This is the backbone of a 16 kg placement head: everything on the head hangs from it, and it bolts to the X carriage. Heights are from the raised nozzle tips, widths from the middle.

- Carriage, behind: M5 threads at ±92, heights 138 and 198; 6 mm pins at ±92, height 168.
- Two cheeks, in front: 8 mm thick, centred at ±80, up to height 386. M4 threads at 80, 260 and 370; 3 mm pins at 95 and 205.
- Scanner: a guide rail 186 mm long on the front face at height 30, M3 at 40 mm pitch. A fixed 6 mm rod, 194 mm long, runs across at height 3, 5 mm behind the cheeks. A motor 30 mm long and 16 mm high slides ±77 mm on it.
- Cables cross from behind between heights 275 and 360, within ±50.
- Also behind, with + to the right as seen from the front: a cable chain's arm, M4 at +68 and +92, height 325; an earth bolt M6 at -65, height 325; a tray for the scanner's flat cables, M3 at ±60, height 43; their clamp, M3 at -18.5 and -9.5, height 30. The scanner's two leads pass forward through 5.5 mm holes at +80 and +90, height 54.

Below height 110 nothing may pass ±98. Loads: 520 N sideways, 320 N fore and aft. In a sideways runaway at 2 m/s, a buffer stops the head within about 10 mm: 32 J, or 3.2 kN on average. 150 a year.

Carriage, cheeks and scanner must line up with each other, so one milled plate carries all their holes: 6061 aluminium, 10 mm thick, 200 mm wide and 391 mm high. It narrows to 194 mm at the bottom to stay inside the ±98 limit.

The scanner's motor runs through the plane of the plate and reaches ±92 mm. Below height 18 the plate is therefore open in the middle, with a leg 4.5 mm wide left at each side. The rod sits in reamed holes through these legs, held in each by an M2 set screw from below.

The cheek screws are counterbored 5 mm from behind, so no head stands out of the rear face. The carriage, from height 101 to 245, covers none of them. A window of 100 × 85 mm lets the cables through. Four M5 screws clamp by several kilonewtons each, so friction carries the 520 N and the pins only locate. In a runaway the buffer's force may peak at twice its average, 6.4 kN. Friction holds about 4 × 6 kN × 0.15 = 3.6 kN of it, and the other 2.8 kN falls on the right pin, since the left one sits in a slot. Over 6 × 8 mm that is 58 MPa in the plate, which yields at about 275 MPa, and 99 MPa of shear in the pin.

If all the pin holes were round, with about 0.01 mm of play, the pins might not go in: holes 110 to 184 mm apart in separately milled parts don't reliably agree that well. So only the right 6 mm hole is round. The left one is a slot 6.02 mm high and 7 mm long, which lets its pin lie 0.5 mm to either side. The cheeks arrive already joined by the spindle housing, so of their four holes only the lower right one fits its pin closely all round: the lower left is a slot 3.02 mm high and 4 mm long, and the two at height 205 are 3.5 mm wide and merely clear their pins.

The model, in build123d:

```python
"""Head plate."""

import math
from typing import NamedTuple
from build123d import *

SIDES = (-1, 1)
UP = (0, 0, 1)
RIGHT = (1, 0, 0)
FRONT = (0, -1, 0)
REAR = (0, 1, 0)
CUT = Mode.SUBTRACT
SHEET = 1.5
BRACKET_SHEET = 4
LEAD_IN = 0.3
DOWEL_GRIP = 0.02
BUSH_D = 5.5
X_TRAVEL = 750
SCALE_FACE = 484
BEAM_Z = 990
X_TRACK_Z = 65
BUFFER_GAP = 1
BUFFER_STROKE = 10
HEAD_Z = 887
PITCH, SPINDLES = 14, 10
SPINDLE_X = [(k - (SPINDLES - 1) / 2) * PITCH for k in range(SPINDLES)]
HEAD_HALF = 100
BACK_Y = (65, 75)
CHEEK_X = (76, 84)
HEAD_TOP = 386
HEAD_WAIST, LEG_W = SCALE_FACE - X_TRAVEL / 2 - BUFFER_GAP - BUFFER_STROKE - 1, 4.5  # half the width at the bottom: up to the machine's side support, less half the travel, a crushed buffer and 1 to spare; then the width of a leg
HOUSING_Z = (62, 92)
LEAD_Z = 363
SCAN_ROD = (70, 3)
SCAN_RAIL_Z = 30
SCAN_RAIL_L = 186
FLEX_CLAMP, FLEX_RISE = (16, 21, 8), 27
METRIC = {2: (0.4, 2.4, 3.8, 4.1, 1.5), 3: (0.5, 3.4, 5.5, 6.2, 2.5), 4: (0.7, 4.5, 7, 7.6, 3), 5: (0.8, 5.5, 8.5, 9.5, 4),
          6: (1, 6.6, 10, 11, 5), 8: (1.25, 9, 13, 14, 6), 12: (1.75, 13.5, 18, 20, 10)}
COARSE_HOLE = {4: 4.8}  # ISO 273, coarse


def across(half):
    return (-half, half)


def middle(span):
    return sum(span) / 2


def aimed(at, way):
    """A place whose z axis points along way."""
    return Plane(origin=at, z_dir=way).location


def block(x, y, z, mode=Mode.ADD):
    with Locations((middle(x), middle(y), middle(z))):
        Box(abs(x[1] - x[0]), abs(y[1] - y[0]), abs(z[1] - z[0]), mode=mode)


def rods(points, way, d, length, mode=Mode.ADD):
    with Locations(*[aimed(at, way) for at in points]):
        Cylinder(d / 2, length, align=(Align.CENTER, Align.CENTER, Align.MIN), mode=mode)


def bores(points, way, d, depth):
    rods(points, way, d, depth, CUT)


def seats(points, way, d, depth, through=True):
    """Reamed holes with a lead-in at each mouth."""
    far = [(d, depth - LEAD_IN), (d + 2 * LEAD_IN, depth), (0, depth)] if through else [(d, depth), (0.5, depth + 0.28 * d), (0, depth + 0.28 * d)]
    with BuildPart(mode=Mode.PRIVATE) as reamed:
        turned([(0, 0), (d + 2 * LEAD_IN, 0), (d, LEAD_IN), *far])
    with Locations(*[aimed(at, way) for at in points]):
        add(reamed.part, mode=CUT)


def face_at(axis, level):
    """The sketch plane square to an axis: (y, z) for X, (x, z) for Y, (x, y) for Z."""
    return {"X": Plane.YZ.offset(level), "Y": Plane.XZ.offset(-level), "Z": Plane.XY.offset(level)}[axis]


def pull(sketch, axis, span, mode=Mode.ADD, taper=0):
    way = Vector({"X": RIGHT, "Y": REAR, "Z": UP}[axis]) * math.copysign(1, span[1] - span[0])
    faces = [face if face.normal_at().dot(way) > 0 else -face for face in sketch.faces()]
    extrude(faces, abs(span[1] - span[0]), dir=way, taper=taper, mode=mode)


def oblong(u, v, r=0):
    return [(u[0], v[0], r), (u[1], v[0], r), (u[1], v[1], r), (u[0], v[1], r)]


def mirrored(half):
    """A whole outline from its right half."""
    return [*half, *[(-u, *rest) for u, *rest in reversed(half)]]


def prism(axis, corners, span, mode=Mode.ADD, taper=0):
    """An outline of corners (u, v) or (u, v, radius), extruded along an axis."""
    with BuildSketch(face_at(axis, span[0])) as outline:
        Polygon(*[c[:2] for c in corners], align=None)
        for radius in sorted({c[2] for c in corners if len(c) > 2 and c[2]}):
            spots = [c[:2] for c in corners if c[2:] == (radius,)]
            fillet([v for v in outline.vertices() if any(math.dist((v.X, v.Y), s) < 1e-4 for s in spots)], radius)
    pull(outline.sketch, axis, span, mode, taper)


def turned(profile, mode=Mode.ADD):
    """A closed profile of (diameter, z), revolved about z."""
    with BuildSketch(Plane.XZ) as section:
        Polygon(*[(d / 2, z) for d, z in profile], align=None)
    revolve(section.sketch, Axis.Z, mode=mode)


def pin_slot(place, d, length, depth):
    """A slot along x, with a lead-in where the pin enters. It takes the second pin of a pair, whatever the error in their distance."""
    with BuildPart(mode=Mode.PRIVATE) as milled:
        for grow, deep, taper in ((0, depth, 0), (2 * LEAD_IN, LEAD_IN, 45)):
            with BuildSketch(face_at("Z", 0)) as outline:
                SlotOverall(length + grow, d + grow)
            pull(outline.sketch, "Z", (0, deep), taper=taper)
    with Locations(place):
        add(milled.part, mode=CUT)


class Screws(NamedTuple):
    """A pattern of like screws. Each spot lies on the tapped face, z toward the head; grip is what lies under the head."""
    standard: str
    d: int
    length: int
    grip: float
    spots: list

    @property
    def size(self):
        return f"{self.standard} M{self.d}x{self.length}"

    def on(self, *places):
        return self._replace(spots=[place * spot for place in places for spot in self.spots])

    def within(self, place):
        return self.on(place.inverse())

    def hole(self, d, top, depth):
        with Locations(*[spot * Pos(0, 0, top) for spot in self.spots]):
            Cylinder(d / 2, depth, align=(Align.CENTER, Align.CENTER, Align.MAX), mode=CUT)

    def clear(self, sink=0):
        """Clearance holes, counterbored by sink."""
        self.hole(METRIC[self.d][1], self.grip, self.grip)
        if sink:
            self.hole(1.8 * self.d if self.standard == "JCIS10" else METRIC[self.d][3], self.grip + sink, sink)

    def clear_coarse(self):
        """Wider clearance holes, for the pitch error of a long row."""
        self.hole(COARSE_HOLE[self.d], self.grip, self.grip)

    def tap(self, depth=None):
        """Tapped holes of a given depth; without one, blind, with room past the tip and the drill's run-on."""
        pitch = METRIC[self.d][0]
        if not depth:
            depth = math.ceil(self.length - self.grip + 1.5 * pitch)
            self.hole(self.d - pitch, 0, depth + 3 * pitch)
        self.hole(self.d, 0, depth)

    def threads(self, depth):
        return [thread(False, self.d, spot.position, (spot * Pos(0, 0, -depth)).position) for spot in self.spots]


def caps(d, length, grip, head, points):
    return Screws("ISO4762", d, length, grip, [aimed(at, head) for at in points])


def buttons(d, length, grip, head, points):
    return Screws("ISO7380", d, length, grip, [aimed(at, head) for at in points])


class Dowels(NamedTuple):
    """Pins across a joint. Each point lies on the joint's face; way leads into the piece that slips on."""
    d: int
    way: tuple
    points: list

    def on(self, *shifts):
        return self._replace(points=[shift.position + at for shift in shifts for at in self.points])

    @property
    def places(self):
        return [aimed(at, self.way) * Pos(0, 0, -2 * self.d) for at in self.points]

    def tight(self, through=0):
        seats(self.points, -Vector(self.way), self.d - DOWEL_GRIP, through or 2 * self.d + 1, False)

    def free(self, through=0):
        seats(self.points, self.way, self.d + DOWEL_GRIP, through or 1.5 * self.d, bool(through))


def thread(male, d, start, end, pitch=None):
    return {"male": male, "d": d, "pitch": pitch or METRIC[d][0], "from": list(start), "to": list(end)}


class Guide(NamedTuple):
    """A profile rail along x, its underside on z = 0, and its sealed ball block."""
    width: float
    height: float
    pitch: float
    screw: int
    sink: float
    top: float
    gap: float
    block_w: float
    block_l: float
    holes: tuple
    deep: float
    standard: str = "ISO4762"

    def rail_screws(self, length):
        count = int((length - 10) // self.pitch) + 1
        return caps(self.screw, {2: 6, 3: 10, 4: 20, 6: 25}[self.screw], self.height - self.sink, UP,
                    [((k - (count - 1) / 2) * self.pitch, 0, 0) for k in range(count)])._replace(standard=self.standard)

    def block_screws(self, length=0, grip=0):
        return caps(self.screw, length, grip, UP, sorted({(a * self.holes[0] / 2, b * self.holes[1] / 2, self.top) for a in SIDES for b in SIDES}))

    def section(self, play=0):
        w, h = self.width / 2 + play, self.height
        return mirrored([(w, 0), (w, 0.45 * h), (w - 0.06 * self.width, 0.62 * h), (w, 0.8 * h), (w, h + play)])

    def rail(self, length):
        with BuildPart() as p:
            prism("X", self.section(), across(length / 2))
            self.rail_screws(length).clear(self.sink)
        return p.part

    def carriage(self):
        with BuildPart() as p:
            block(across(0.35 * self.block_l), across(self.block_w / 2), (self.gap, self.top))
            block(across(self.block_l / 2), across(0.48 * self.block_w), (self.gap, 0.95 * self.top))  # end caps with wipers
            prism("X", self.section(0.04), across(self.block_l), CUT)
            self.block_screws().tap(self.deep)
        return p.part


GUIDE_9 = Guide(9, 6.5, 40, 3, 3.5, 10, 2, 20, 29, (10, 15), 3)
FACING_FRONT = Rot(90, 0, 0)
FACING_REAR = Rot(-90, 0, 0)
SCAN_RAIL = Pos(0, BACK_Y[0], SCAN_RAIL_Z) * FACING_FRONT
FLEX_FIXED = Pos(-14, BACK_Y[1], SCAN_ROD[1] + FLEX_RISE)
LEAD_WAYS = [[(x, y, HOUSING_Z[1]) for x in SPINDLE_X[::2] for y in (49, 56)], [(x, -26, LEAD_Z) for x in SPINDLE_X],
             [(x, BACK_Y[1], 54) for x in (80, 90)]]  # lead holes of three parts; only the last pair is in this plate
HEAD_BOLT = Pos(-65, BACK_Y[1], 325) * FACING_REAR
EARTH_SCREW = caps(6, 10, 0, UP, [(0, 0, 0)])
HEAD_LEVEL = BEAM_Z + X_TRACK_Z - HEAD_Z
HEAD_SCREWS = caps(5, 20, 10, FRONT, [(a * 92, BACK_Y[1], HEAD_LEVEL + b * 30) for a in SIDES for b in SIDES])
HEAD_DOWELS = [(s * 92, BACK_Y[1], HEAD_LEVEL) for s in SIDES]
CHEEKS = [Pos(s * middle(CHEEK_X), 0, 0) for s in SIDES]
CHEEK_SCREWS = caps(4, 12, 5, REAR, [(0, BACK_Y[0], z) for z in (80, 260, 370)])
CHEEK_DOWELS = Dowels(3, REAR, [(0, BACK_Y[0], z) for z in (95, 205)])
ROD_SET_SCREWS = [(s * (HEAD_WAIST - LEG_W / 2), SCAN_ROD[0], -6) for s in SIDES]
FLEX_SCREWS = caps(3, 25, FLEX_CLAMP[1], REAR, [(s * 4.5, 0, 0) for s in SIDES])
TRAY_SCREWS = buttons(3, 6, SHEET, REAR, [(s * 60, BACK_Y[1], 43) for s in SIDES])
ARM_SCREWS = caps(4, 10, BRACKET_SHEET, REAR, [(x, BACK_Y[1], 325) for x in (68, 92)])

leg, t = HEAD_WAIST - LEG_W, BACK_Y[1] - BACK_Y[0]
with BuildPart() as p:
    prism("Y", mirrored([(leg, 18, 4.5), (leg, -6), (HEAD_WAIST, -6), (HEAD_WAIST, 110, 10), (HEAD_HALF, 122), (HEAD_HALF, HEAD_TOP - 1)]), BACK_Y)
    prism("Y", oblong(across(50), (275, 360), 12), BACK_Y, CUT)  # cable way
    HEAD_SCREWS.clear()
    CHEEK_SCREWS.on(*CHEEKS).clear(5)
    for screws in (GUIDE_9.rail_screws(SCAN_RAIL_L).on(SCAN_RAIL), ARM_SCREWS, FLEX_SCREWS.on(FLEX_FIXED), TRAY_SCREWS, EARTH_SCREW.on(HEAD_BOLT)):
        screws.tap(t)
    left, right = HEAD_DOWELS
    seats([right], FRONT, 6.02, t)
    pin_slot(Pos(*left) * FACING_FRONT, 6.02, 7, t)
    low_left, high_left, low_right, high_right = CHEEK_DOWELS.on(*CHEEKS).points
    Dowels(3, REAR, [low_right]).free(t)
    pin_slot(Pos(*low_left) * FACING_REAR, 3.02, 4, t)
    bores([high_left, high_right], REAR, 3.5, t)  # room for the upper pins; the lower pair lines up the cheeks
    bores(LEAD_WAYS[2], FRONT, BUSH_D, t)
    bores([(-HEAD_HALF, *SCAN_ROD)], RIGHT, 6.02, 2 * HEAD_HALF)
    bores(ROD_SET_SCREWS, UP, 2, 8)  # M2

result = p.part
```
